- Turns a position sensor from a sliding arm's rack, and passes the motion on to a second sensor's gear.
- Datum: flange face of the shaft's bearing, measured along the shaft.
- Shaft: 6.31 mm diameter, ends at 21.6 mm; a flat lies 2.65 mm from the axis, from 0.6 to 8.1 mm.
- Rack: module 0.8, 20 degrees, steel, from 8.75 to 15.1 mm; pitch line 9.6 mm from the axis.
- Second gear: 72 teeth, module 0.8, from 17.1 to 21.6 mm; axes 38.4 mm apart.
- A cover plate stands at 23.2 mm.
- Leave 0.1 mm of end play.
- Motion: 150 mm strokes at up to 46.6 mm/s, all shift long. Only the sensors' friction loads it.
- Grinding dust. 200 a year.

The rack's pitch line and the distance to the second gear both give 24 teeth. One toothed face, 13.5 mm wide, spans rack and gear together, so there is no second pinion to align. It ends level with the shaft.

The load is tiny, but wear would show as lost position. One stroke is 150 / (π x 19.2) = 2.5 turns, so each pinion tooth meets the rack two or three times while a rack tooth meets it once. The pinion is therefore 42CrMo4 with induction-hardened teeth.

A 16 mm hub fills the 8 mm between bearing and teeth. It lies below the 17.2 mm root circle, so the hob runs out freely. An M4 set screw, 4 mm from the hub's end, bears on the shaft's flat and keeps the angle. The bore is reamed to 6.35 mm, 0.04 mm over the shaft. The screw pushes this play to one side, so the teeth run 0.02 mm off centre, and the reading wavers by about as much either way in each turn.

CAD program (CadQuery, mm):

```python
"""Encoder pinion. z = 0 is the hub's end, 0.1 mm in front of the bearing's flange face."""

from math import acos, cos, pi, radians, sin, tan
import cadquery as cq

PRESSURE_ANGLE = 20
FINE = 0.8
BACKLASH = {FINE: 0.06}
SMALL_TEETH = 24
GEAR_L = 21.5
HUB_D = 16
HUB_L = 8
SHAFT_BORE = 6.35


def gear(module, teeth, z, face):
    """An involute spur gear with a tooth on +x."""
    angle, pitch_r = radians(PRESSURE_ANGLE), module * teeth / 2
    base_r, root_r, tip_r = pitch_r * cos(angle), pitch_r - 1.25 * module, pitch_r + module
    foot_r = max(base_r, root_r)

    def flank(tooth, side, r):
        roll = acos(base_r / max(r, base_r))
        half = (pi * module / 2 - BACKLASH[module]) / (2 * pitch_r) + tan(angle) - angle - tan(roll) + roll
        turn = 2 * pi * (tooth % teeth) / teeth + side * half
        return r * cos(turn), r * sin(turn)

    outline = cq.Workplane("XY", origin=(0, 0, z)).moveTo(*flank(0, -1, root_r))
    for k in range(teeth):
        if foot_r > root_r:
            outline = outline.lineTo(*flank(k, -1, foot_r))
        outline = (
            outline.threePointArc(flank(k, -1, pitch_r), flank(k, -1, tip_r))
            .threePointArc(flank(k, 0, tip_r), flank(k, 1, tip_r))
            .threePointArc(flank(k, 1, pitch_r), flank(k, 1, foot_r))
        )
        if foot_r > root_r:
            outline = outline.lineTo(*flank(k, 1, root_r))
        outline = outline.lineTo(*flank(k + 1, -1, root_r))
    return outline.close().extrude(face)


def fine_gear(teeth, face, bore):
    hub = cq.Workplane("XY").circle(HUB_D / 2).extrude(GEAR_L - face).edges("<Z").chamfer(0.4)
    screw_hole = cq.Workplane("YZ", origin=(-HUB_D / 2, 0, HUB_L / 2)).circle(4 / 2).extrude(HUB_D / 2)
    return (
        hub.union(gear(FINE, teeth, GEAR_L - face, face))
        .faces("<Z")
        .workplane(origin=(0, 0, 0))
        .cskHole(bore, bore + 0.8, 90)
        .cut(screw_hole)
    )


result = fine_gear(SMALL_TEETH, GEAR_L - HUB_L, SHAFT_BORE)
```
